- Goes between the head of a shoulder screw and a small flanged ball bearing at a robot's leg joint.
- Bearing: bore 4, inner ring 5.4 outside, outer ring and flange to 9.2. All end level, and the outer ring must turn freely.
- Screw: head 7 across, shoulder 4 in diameter and 9 or 14 long, up to 0.25 over length.
- The shoulder enters a seat 2.3 deep in the link below. The seat's floor is 7.9 below the bearing's top face for the short screw, 12.9 for the long one.
- The nut's 1.2 kN must clamp the inner ring, so the shoulder may not touch that floor, but it should still locate in the seat.
- 40 a year.

Thickness is what matters here. The shoulder is 1.1 mm longer than the depth from bearing to seat floor, and may be 1.35. A washer 1.7 thick lifts the screw enough to leave 0.6 mm under a nominal shoulder and 0.35 under the longest, with 1.7 mm still in the seat. Both screw lengths give the same figures, so one washer serves all joints.

The face toward the bearing is stepped: a nose 5.2 across and 0.5 high touches only the 5.4 inner ring. The rest, 7 across to match the screw's head, stays 0.5 off the outer ring.

Between the 4.1 bore and the nose's edge there are 8 mm², so 1.2 kN presses with 150 MPa. 303 stainless, turned from the bar and parted off, bears it: even annealed it yields only at about 205 MPa. Aluminium 6061-T6, at about 240, would bear it too, but it is softer, and the screw's head would score it while turning.

CAD program (FreeCAD, mm):

```python
"""Pivot washer, drawn upside down: the screw's head bears on z = 0, and the nose points up. In the joint the nose points down, to the bearing."""

import FreeCAD as App
import Part
from FreeCAD import Vector

EDGE_BREAK = 0.15
NOSE_D, NOSE_L = 5.2, 0.5  # the nose touches the inner ring only
SPACER_BORE = 4.1
WASHER_D = 7
WASHER_T = 1.7  # holds the longest shoulder (+0.25 / 0) off the floor of its seat, so the nut clamps the inner ring
d = WASHER_D
bore = SPACER_BORE
length = WASHER_T
nose = True

ring = Part.makeCylinder(d / 2, length - nose * NOSE_L)
ring = ring.makeChamfer(EDGE_BREAK, [e for e in ring.Edges if isinstance(e.Curve, Part.Circle)])
if nose:
    ring = ring.fuse(Part.makeCylinder(NOSE_D / 2, length))
ring = ring.cut(Part.makeCylinder(bore / 2, length)).removeSplitter()

result = ring
Part.show(result)
```
